Fingertips pull this knob down to unlock the sliding elbow rest of an arm support. It sits on the M3 end of a sprung pin, which stands 4 mm out of the flat underside of a block, and at rest the knob touches that face. The block's outer lower edge has a 4 mm bevel at 45°, which starts only 0.5 mm outward of the pin's axis, so little more than half of the knob's top meets the flat. The pull rises from about 4 to 8 N over a stroke of 3.5 mm. A bracket that swings past comes within 6 mm of the pin's axis, at the knob's own height, when the elbow rest is against its end stop. Users with weak hands and their carers handle it indoors, and it is wiped clean. The run is 200 a year.

With the swinging bracket 6 mm from the axis, a rim of 11 mm diameter keeps 0.5 mm clear, and that is about as large as the knob can be. Fingertips need something to hook behind, so a 6 mm neck holds the rim away from the block. This gives a ledge 2.5 mm wide with a gap of 1.5 to 2 mm above it where the block is flat. That gap is small, but it opens as soon as the pin moves. Straight outward, under the block's bevel, it is 4 mm at the neck and nearly 6 mm at the block's edge, and there a fingertip gets in.

The whole knob is 4 mm high, just the length of the pin's thread, so the M3 thread runs right through and nothing sticks out below. The lower edge has a 0.5 mm bevel.

At 8 N strength plays no part. 6061 turns quickly from bar, neck, rim and thread in one chucking, and anodising gives it a surface that stands wiping.

The model, in build123d:

```python
"""Index knob."""

from functools import cache
from build123d import *

def half_section(*points):
    """The section of a round piece, from (radius, height) corners."""
    with BuildSketch(Plane.XZ) as section:
        Polygon(*points, align=None)
    return section.sketch


INDEX_KNOB_L = 4


@cache
def make_index_knob():
    with BuildPart() as knob:
        revolve(half_section((1.5, 0), (3, 0), (3, -1.5), (5.5, -2), (5.5, 0.5 - INDEX_KNOB_L), (5, -INDEX_KNOB_L), (1.5, -INDEX_KNOB_L)), Axis.Z)
    return knob.part


result = make_index_knob()
```
